- Carries one side of a robot's swinging leg in a ball bearing. The leg has one on each side, made alike.
- Datum: the flat outer face of the leg's sector plate, on the hip axis; outward is positive.
- Inward: the sector is 10 mm thick with a 20 mm bore. Behind it the leg's block has a 20 mm reamed hole with a wall 7 mm thick. Four M5 threads in the block lie 24 mm across and 12 mm up and down from the axis, reached through the sector.
- Outward: a 6005 bearing (25 × 47 × 12) sits from 12 to 24 mm.
- Frame openings to pass: 76 mm diameter from 3 to 9 mm, then 48 mm.
- On one side an angle sensor's coupling, 16 mm across, starts at 14 mm. It grips 7 mm of a 6 mm pin with an M3 screw, 3 mm from its end, tightened from the side before the bearing goes on.
- Load: up to about 1 kN across the axis, when the swinging leg hits its stops.
- Two a year.

Bearing, sector and sensor must share one axis, so this is a turned part. The journal, recess and pin hole are cut in one set-up, then the spigot.

A 19.96 mm spigot, 14 mm long, passes through the sector and 4 mm into the block, which centres all three. The 70 mm flange is 6 mm thick. It clears the 76 mm opening by 3 mm all round and takes four countersunk M5 screws.

A 30 mm shoulder ends at 12 mm and places the bearing. The journal is 0.01 mm over size, because the inner ring turns with the leg.

The journal is bored to 17 mm for the coupling, 11 mm deep. The pin is pressed 8 mm into the floor. A 3.4 mm hole through the journal lets a key reach the set screw. At the bored section the load gives 1,000 × 5 / 1,206 = 4 MPa. I choose 7075 for its hardness under a pressed ring. Both axles get the recess, so there is one drawing. The spigot is hollow.

The part in build123d (millimetres):

```python
"""Stub axle. The near one takes a pin and the sensor's coupling in its recess; the set screw goes in through the journal."""

from collections import namedtuple
from build123d import *

LEAD_IN = 0.5
SLIP = 0.04
RING_FIT = 0.01  # a bearing's turning ring is this tight: on a shaft, k5; in an aluminium wheel, N7 with retaining compound
INNER = 52
PLATE_T = 6
OUTER = INNER + PLATE_T
SPIGOT_L = 3
HIP_BEARING = (25, 47, 12)
BRACKET_T = 6
HUB_Y = OUTER + BRACKET_T
SENSOR_PIN = (6, 16)
SENSOR_GRIP = 7
SENSOR_SET = 3
BLOCK_Y = 39
SECTOR_SCREW = (24, 12)
SECTOR_T = 10
STUB_FLANGE_D, STUB_FLANGE_T, STUB_SPIGOT, STUB_RECESS, STUB_HOLLOW = 70, 6, (20, 14), (17, 11), (14, 10)  # spigot, recess and hollow
PITCH = {3: 0.5, 4: 0.7, 5: 0.8, 6: 1}
CLEARANCE = {3: 3.4, 4: 4.5, 5: 5.5, 6: 6.6}
DOWN = (0, 0, -1)
Holes = namedtuple("Holes", "kind d spots way depth through sink", defaults=(True, 0))


def clear(screw, spots, way, depth):
    return Holes("drill", CLEARANCE[screw], spots, way, depth)


def sunk(screw, spots, way, depth):
    return Holes("drill", CLEARANCE[screw], spots, way, depth, sink=2.24 * screw)


def corners(x, y, z):
    return [(sx * x, sy * y, z) for sx in (-1, 1) for sy in (-1, 1)]


def facing(spot, way):
    """A place at spot whose z points along way."""
    return Plane(spot, x_dir=(0, 1, 0) if abs(way[0]) > 0.9 else (1, 0, 0), z_dir=way).location


def half_section(*steps):
    """Half of a turned shape, from its corners: (diameter, z) or (diameter, z, chamfer)."""
    spots, outline = [Vector(step[0] / 2, step[1]) for step in steps], []
    for k, (step, spot) in enumerate(zip(steps, spots)):
        neighbours = (spots[k - 1], spots[(k + 1) % len(spots)])
        outline += [spot + (other - spot).normalized() * step[2] for other in neighbours] if len(step) > 2 else [spot]
    return Plane.XZ * Face(Wire.make_polygon(outline))


def drill(*table):
    """Cuts a table of holes into the part in hand. A blind tapped hole is drilled two pitches deeper than its thread."""
    for row in table:
        mouth = [(0, -1), (max(row.sink, row.d), -1)] + ([(row.sink, 0), (row.d, (row.sink - row.d) / 2)] if row.sink else [])
        if row.through:
            end = [(row.d, row.depth + 0.5), (0, row.depth + 0.5)]
        elif row.kind == "drill":
            end = [(row.d, row.depth), (0, row.depth + 0.3 * row.d)]
        else:
            core, deep = (row.d - PITCH[row.d], row.depth + 2 * PITCH[row.d]) if row.kind == "tap" else (row.d - 0.3, row.depth + 0.5)
            end = [(row.d, row.depth), (core, row.depth), (core, deep), (0, deep + 0.3 * core)]
        with Locations(*[facing(spot, row.way) for spot in row.spots]):
            add(Solid.revolve(half_section(*mouth, *end), 360, Axis.Z), mode=Mode.SUBTRACT)


def bore(spot, *steps):
    """Cuts a stepped round seat along z into the part in hand."""
    with Locations(spot):
        add(Solid.revolve(half_section((0, steps[0][1]), *steps, (0, steps[-1][1])), 360, Axis.Z), mode=Mode.SUBTRACT)


STUB_Y = BLOCK_Y + SECTOR_T
STUB_SHOULDER = HUB_Y - SPIGOT_L - STUB_Y
STUB_L = STUB_SHOULDER + HIP_BEARING[2]
STUB_FLOOR = STUB_L - STUB_RECESS[1]
SENSOR_COUPLING_Z = STUB_FLOOR + 1
SENSOR_PIN_Z = SENSOR_COUPLING_Z + SENSOR_GRIP - SENSOR_PIN[1]
STUB_PIN_HOLE = Holes("ream", SENSOR_PIN[0] - 0.03, [(0, 0, STUB_FLOOR)], DOWN, STUB_FLOOR - SENSOR_PIN_Z, False, SENSOR_PIN[0] + 0.6)
STUB_HOLES = [sunk(5, corners(*SECTOR_SCREW, STUB_FLANGE_T), DOWN, STUB_FLANGE_T),
              clear(3, [(0, -HIP_BEARING[0] / 2, SENSOR_COUPLING_Z + SENSOR_SET)], (0, 1, 0), (HIP_BEARING[0] - STUB_RECESS[0]) / 2)]
recessed = True

journal, spigot, depth = HIP_BEARING[0] + RING_FIT, STUB_SPIGOT[0] - SLIP, STUB_SPIGOT[1]
hollow, floor, shoulder = STUB_HOLLOW[0], STUB_HOLLOW[1] - depth, HIP_BEARING[0] + 5
with BuildPart() as stub:
    revolve(half_section((0, floor + 0.3 * hollow), (hollow, floor), (hollow, -depth), (spigot, -depth, LEAD_IN), (spigot, 0), (STUB_FLANGE_D, 0, LEAD_IN),
                         (STUB_FLANGE_D, STUB_FLANGE_T, LEAD_IN), (shoulder, STUB_FLANGE_T), (shoulder, STUB_SHOULDER), (journal, STUB_SHOULDER),
                         (journal, STUB_L, LEAD_IN), (0, STUB_L)), Axis.Z)
    if recessed:
        bore((0, 0), (STUB_RECESS[0], STUB_FLOOR), (STUB_RECESS[0], STUB_L))
        drill(STUB_PIN_HOLE)
    drill(*STUB_HOLES)

result = stub.part
```
